The front left leg of an instrument table carries about 300 N in a clean room indoors, and five are made a year. Heights count from its lower end: a 45 mm cube connector sits on top at 800 mm, held by an M8 screw along the leg's axis, and a levelling foot with an M8 stud goes in below. Two 45 mm square rails with M8 threads in their ends meet the leg, one against its right face with its centre at 80 mm, the other against its back face at 60 mm, and no screw head may stand out from the table's outside.

Slotted 45 mm profile in 6063-T6 matches the rails and the cube face to face, and its core takes an M8 thread directly. So the leg is one sawn length of 800 mm, tapped 22 mm deep at both ends for cube and foot, with two cross holes. At 300 N strength doesn't decide anything.

Each rail is pulled up by a screw that passes right through the leg. The hole is 9 mm, and the slot's lips are opened to 14 mm so that the head drops in and bears on the slot's floor. The head then lies below the outer face.

The two holes run at right angles and would meet in the core if the rails were level. With their centres 20 mm apart, they pass 11 mm clear of each other.

The part in CadQuery (millimetres):

```python
"""Front leg."""

import cadquery as cq

CLEAR = {3: 3.4, 4: 4.5, 5: 5.5, 6: 6.6, 8: 9, 12: 13.5}
COUNTERBORE = {3: 6, 4: 8, 5: 10, 6: 11, 8: 14}
P, P_RADIUS, SLOT_W, SLOT_LIP, SLOT_DEEP, SLOT_ROOM, SLOT_WALL, CORE_D, VOID = 45, 3, 8.2, 4.5, 12.2, 24, 8, 6.8, 6.5
HALF = P / 2
VOID_AT = HALF - 2 - VOID / 2
SLOT_FLOOR = HALF - SLOT_DEEP
END_THREAD = 22
TABLE_Z = 880
LEG_Z = 35
LOW_RAIL_Z, SIDE_RAIL_Z = 115, 95


def profile(length):
    """A length of profile along z, its core tapped M8 at both ends."""
    heel = SLOT_ROOM / 2 - (SLOT_DEEP - SLOT_WALL)
    side = [(HALF, SLOT_W / 2), (HALF - SLOT_LIP, SLOT_W / 2), (HALF - SLOT_LIP, SLOT_ROOM / 2), (HALF - SLOT_WALL, SLOT_ROOM / 2), (SLOT_FLOOR, heel)]
    slot = cq.Workplane("XY").polyline(side + [(x, -y) for x, y in side[::-1]]).close().extrude(length)
    voids = cq.Workplane("XY").rarray(2 * VOID_AT, 2 * VOID_AT, 2, 2).rect(VOID, VOID).extrude(length)
    core = cq.Workplane("XY").circle(CORE_D / 2).extrude(length)
    thread = cq.Workplane("XY").circle(8 / 2).extrude(END_THREAD)

    body = cq.Workplane("XY").box(P, P, length, centered=(True, True, False)).edges("|Z").fillet(P_RADIUS)
    for i in range(4):
        body = body.cut(slot.rotate((0, 0, 0), (0, 0, 1), 90 * i))
    body = body.cut(voids).cut(core)
    return body.cut(thread).cut(thread.translate((0, 0, length - END_THREAD)))


def bolt_hole():
    """A cross hole along x for an M8 bolt, whose head sinks to the floor of the slot on the left."""
    hole = cq.Workplane("YZ", origin=(-HALF, 0, 0)).circle(CLEAR[8] / 2).extrude(P - SLOT_WALL)
    head = cq.Workplane("YZ", origin=(-HALF, 0, 0)).circle(COUNTERBORE[8] / 2).extrude(SLOT_LIP)
    return hole.union(head)


left_hole = bolt_hole().translate((0, 0, LOW_RAIL_Z - LEG_Z))
front_hole = bolt_hole().rotate((0, 0, 0), (0, 0, 1), 90).translate((0, 0, SIDE_RAIL_Z - LEG_Z))

result = profile(TABLE_Z - P - LEG_Z).cut(left_hole).cut(front_hole)
```
